This little part centres a track roller on its screw. The roller's inner ring has an 8 mm bore, is 11 mm wide and has a 13 mm face. It stands on a flat boss of an aluminium carriage, over an M5 thread, and an M5 cap screw holds everything down.

Take the ring's outer face as zero. The carriage's back is at 2 mm, around a pocket 27 mm across. The carriage runs past fixed steel tabs that begin at 12 mm, and the screw's head takes 5 mm of that room. The roller's turning part lies 0.3 mm below zero.

The roller's place is not adjustable here, and it must not shift under 900 N. A fitter has to be able to hold the part still while tightening the screw. Six per machine make 240 a year, in a dusty hall.

I turn it from 12.7 mm hexagon bar in stainless 303, which cuts cleanly and doesn't rust. The bar itself gives the spanner flats, so nothing has to be milled.

The shank is 7.99 mm, 0.01 under the ring's bore, so it slides in with hardly any play. It is 10.7 mm long, 0.3 shorter than the ring. The screw therefore clamps the ring between head and boss, and the shank never bottoms first. The bore is 5.1 mm and central. Friction holds the 900 N: at 0.15 the screw must clamp with 6,000 N, still to be tested.

The head is 5 mm high. It stands 3 mm out of the pocket, enough for a thin spanner. With the screw's 5 mm head on top it ends at 10 mm, which leaves 2 mm to the tabs. Its corners pass over the turning part of the roller with 0.3 mm to spare.

The model, in build123d:

```python
"""Plain bush."""

from build123d import *

Z = Vector(0, 0, 1)
ROLLER_W = 11
ROLLER_BORE = 8
BUSH_AF, BUSH_HEAD, BUSH_BORE, BUSH_PLAY, BUSH_SHORT = 12.7, 5, 5.1, 0.01, 0.3  # its head stands clear of the pocket for a spanner


def half_section(*points):
    """The outline (radius, z) of a round piece, to revolve about Z."""
    with BuildSketch(Plane.XZ) as outline:
        Polygon(*points, align=None)
    return outline.sketch


def sink(points, way, *outline):
    """Cuts a round tool of this outline (radius, depth) into the piece at each point."""
    tool = Solid.revolve(half_section(*outline).face(), 360, Axis.Z)
    with Locations(*[Plane(p, z_dir=way).location for p in points]):
        add(tool, mode=Mode.SUBTRACT)


def drilled(points, way, d, depth):
    sink(points, way, (0, 0), (d / 2, 0), (d / 2, depth), (0, depth))


offset = 0

r, end = (ROLLER_BORE - BUSH_PLAY) / 2, BUSH_SHORT - ROLLER_W
with BuildPart() as piece:
    with BuildSketch():
        RegularPolygon(BUSH_AF / 2, 6, major_radius=False)
    extrude(amount=BUSH_HEAD)
    revolve(half_section((0, 0), (0, end), (r - 0.3, end), (r, end + 0.3), (r, 0)), Axis.Z)
    drilled([(offset, 0, BUSH_HEAD)], -Z, BUSH_BORE, BUSH_HEAD - end)

result = piece.part
```
